An angle sensor reads a small magnet on the rear end of a motor's shaft. Your part holds that magnet true to the shaft: no more than 0.1 mm off centre, at up to 1,440°/s.

Take the shaft's end face as zero, with plus pointing into the motor.
- Shaft: 5 mm, 0 to 0.012 under.
- Magnet: 6 mm across, 2.5 mm thick, magnetised across its diameter.
- Bearing: its face is at +2 mm, and nothing may rub on it.
- Motor's cap: a 9 mm hole round the shaft, from +1.1 to −2 mm.
- Sensor: its face is at −4.05 mm and needs 1 to 2 mm of air to the magnet.

The motor can't be opened, so the part goes on from outside. Nothing may distort the magnet's field. Make 40 a year.

Steel would draw the field away from the sensor, so I turn the cup from aluminium. It is a sleeve with two seats, bored in one set-up so that they run true to each other: 5.02 mm for the shaft and 6.05 mm for the magnet. The play adds up to (0.032 + 0.05) / 2 = 0.04 mm off centre at worst. Both joints are glued.

The magnet rests on the shaft's end, which puts its face at −2.5 mm and leaves 1.55 mm of air to the sensor. The cup ends level with it.

Only 2 mm of shaft is free. The cup grips 1.7 mm of that and stays 0.3 mm off the bearing. An outside of 8 mm leaves 0.5 mm all round in the cap's hole and nearly 1 mm of wall round the magnet. Edges broken by 0.3 mm at both ends help shaft and magnet in.

The part in build123d (millimetres):

```python
"""Magnet cup. The shaft enters from +z and the magnet from -z, until they meet on z = 0"""

from build123d import *

REAMED = 5.02  # slip fit on the 5 mm shaft, which is 0 to 0.012 under
MAGNET_D, MAGNET_T = 6, 2.5
CUP_D, CUP_GRIP, CUP_PLAY, CUP_EDGE = 8, 1.7, 0.05, 0.3  # the cup centres the magnet on the shaft's rear end within 0.04

with BuildPart() as cup:
    with BuildSketch(Plane.XZ) as wall:
        seat = (MAGNET_D + CUP_PLAY) / 2
        Polygon((REAMED / 2, CUP_GRIP), (REAMED / 2, 0), (seat, 0), (seat, -MAGNET_T), (CUP_D / 2, -MAGNET_T), (CUP_D / 2, CUP_GRIP), align=None)
        levels = wall.vertices().group_by(Axis.Y)
        chamfer(levels[0] + levels[-1], CUP_EDGE)
    revolve(axis=Axis.Z)

result = cup.part
```
